Inside a driven wheel hub, two ball bearings (25 x 52 x 15) sit on a fixed 25 mm axle. We need the piece that holds their inner rings apart.

The hub's shoulders for the outer rings are 36.8 mm apart. The outer rings must never be squeezed against them, so allow 0.2 mm of end room. The hub turns round this piece with a 46 mm bore. The bearings' inner rings are 33.6 mm over their shoulders.

An axle bolt clamps the whole stack of inner rings with about 25 kN. It runs dry behind bearing seals, though moisture may get in. 200 a year.

The length does the work here. The inner rings must stand 0.2 mm further apart than the hub's shoulders, so the spacer is 37 mm long. If it were shorter than 36.8 mm, the axle bolt would load the balls against each other.

It is a plain ring turned from C45 bar. The bore is 25.2 mm, so it slides over the axle without needing a fit. The outside is 31 mm: below the 33.6 mm of the inner rings, so it cannot touch a seal, and well clear of the turning hub.

Chamfers of 0.5 mm leave an end face from 26.2 to 30 mm. The inner ring's own rounded corner takes up to 1.5 mm all round its 25 mm bore, so at worst the two touch only from 28 to 30 mm, or on 91 mm². The 25 kN clamp makes 274 MPa there, below the 305 MPa at which normalised C45 yields, so it bears this without settling; a softer aluminium ring could creep and lose the clamp. Thin zinc plating keeps off rust.

The model, in build123d:

```python
"""Hub spacer."""

from build123d import *

EDGE = 0.5
HUB_BEARING = (25, 52, 15)
HUB_FROM = -43
HUB_TO = 24
HUB_FACE = HUB_FROM + HUB_BEARING[2]
SPACER_D = 31
SPACER_BORE = HUB_BEARING[0] + 0.2
HUB_SPACER_L = HUB_TO - HUB_BEARING[2] - HUB_FACE
UP = (Align.CENTER, Align.CENTER, Align.MIN)
bore = SPACER_BORE
d = SPACER_D
h = HUB_SPACER_L
edge = EDGE

with BuildPart() as part:
    Cylinder(d / 2, h, align=UP)
    Hole(bore / 2)
    if edge:
        chamfer(part.edges().filter_by(GeomType.CIRCLE), edge)

result = part.part
```
